The yoke carries a breaker's handle and stretches its main springs; 100,000 a year. It straddles two side frames, 28 mm over their outer faces, between cover walls 34.4 mm apart.

Datum is the pivot axis, handle upright; (toward supply end, toward front) in mm:
- Pivots: a 2.8 mm neck on each side.
- Spring pin: 3.5 mm, right across at (19.8, 21.2). Two springs pull it with up to 100 N each.
- Handle: sits at height 30 between its own lugs, 13.1 apart lengthwise, with screw pilots 5.5 either side of centre.
- A 2.5 mm lever on the centre plane swings up through the supply-side half of that seat.
- Rivet heads, 4 mm, stand out from the frames at (27.2, 9).

It swings 13.5° toward the supply end, where the spring pin is stopped, and 19.5° the other way. There, frame posts stop it 6.5 behind centre, just below height 30. The handle's tip, at 62.5, must survive 80 N.

A U bent from one strip puts a leg outside each frame and a web on top for the handle. It is 1.5 mm S355 from a progressive die. The legs are 28.4 mm apart inside, 0.2 mm clear of each frame. The pin holes are drilled in line after bending, so errors in the bends don't skew the pins.

The web is 13 mm long. It fits between the handle's lugs, and its rear edge meets the frame posts. A notch 4.4 mm wide, open toward the supply end, lets the lever through with 0.95 mm on each side.

Below the web each leg widens toward the spring pin, then runs back to the pivot along a slanting edge. At full swing that edge passes the rivet heads by about 1.8 mm.

With 80 N at the tip, the neck of each leg under the web, 13 mm wide at height 24.9, sees 80 × 37.6/2 = 1,504 N·mm, or 36 MPa. The web is loaded harder: between the handle and each leg, 80 × 33.25/2 = 1,330 N·mm twists a strip 13 mm wide and 1.5 mm thick, a shear of about 146 MPa. S355 yields in shear at about 205 MPa, so the web holds with a factor of 1.4.

The part in FreeCAD (millimetres):

```python
"""Handle yoke. The lever on the centre plane swings through the notch in its web."""

import math

import FreeCAD as App
import Part
from FreeCAD import Vector

PITCH = 30
CLEAR = 3.2
SHEET_T = 1.5
BEND_R = 1.2
YOKE_X = 14.2
YOKE_TOP = 30
YOKE_L = 13
YOKE_SCREWS = (-5.5, 5.5)
ANCHOR = 19.8, 21.2  # from the handle's pivot; while any contact is closed, the springs pull on the ON side of that pivot
NECK_D = 2.8
YOKE_PIN_D = 3.5
RUN = 0.1


def outline(*corners, mirrored=False):
    """A polygon of (u, v) or (u, v, radius) corners; mirrored adds its other half."""
    if mirrored:
        corners += tuple((-u, *rest) for u, *rest in reversed(corners) if u)
    points = [Vector(c[0], c[1], 0) for c in corners]
    bends = []
    for i, (p, corner) in enumerate(zip(points, corners)):
        if len(corner) == 2:
            bends.append((p,))
            continue
        r = corner[2]
        a = (points[i - 1] - p).normalize()
        b = (points[(i + 1) % len(points)] - p).normalize()
        angle = a.getAngle(b) / 2
        reach = r / math.tan(angle)
        middle = (a + b).normalize() * (r / math.sin(angle) - r)
        bends.append((p + a * reach, p + middle, p + b * reach))
    edges = []
    for i, bend in enumerate(bends):
        edges.append(Part.LineSegment(bends[i - 1][-1], bend[0]).toShape())
        if len(bend) == 3:
            edges.append(Part.Arc(*bend).toShape())
    return Part.Face(Part.Wire(edges))


t, half, (y, z) = SHEET_T, YOKE_L / 2, ANCHOR

sheet = outline((YOKE_X, YOKE_TOP - t, BEND_R), (YOKE_X, -5), (YOKE_X + t, -5), (YOKE_X + t, YOKE_TOP, BEND_R + t), mirrored=True)
sheet.Placement = App.Placement(Vector(0, PITCH, 0), App.Rotation(Vector(1, 0, 0), 90))
part = sheet.extrude(Vector(0, -2 * PITCH, 0))

side = outline((-3.4, -3.6, 3), (1.6, -3.6, 3), (y + 3.7, z - 1.5, 3.4), (y + 3.7, z + 3.7, 3.4), (half, z + 3.7, 1.5), (half, 33), (-half, 33), (-half, 22, 5))
side.Placement = App.Placement(Vector(-PITCH, 0, 0), App.Rotation(Vector(1, 1, 1), 120))
part = part.common(side.extrude(Vector(2 * PITCH, 0, 0)))

cuts = [
    Part.makeCylinder((NECK_D + RUN) / 2, 2 * PITCH, Vector(-PITCH, 0, 0), Vector(1, 0, 0)),
    Part.makeCylinder((YOKE_PIN_D + RUN) / 2, 2 * PITCH, Vector(-PITCH, y, z), Vector(1, 0, 0)),
]
notch = outline((2.2, 0, 1), (2.2, half + 1), mirrored=True)
notch.translate(Vector(0, 0, YOKE_TOP - t))
cuts.append(notch.extrude(Vector(0, 0, t)))
for x in YOKE_SCREWS:
    cuts.append(Part.makeCylinder(CLEAR / 2, t, Vector(x, 0, YOKE_TOP - t)))

for tool in cuts:
    part = part.cut(tool)

result = part.removeSplitter()
Part.show(result)
```
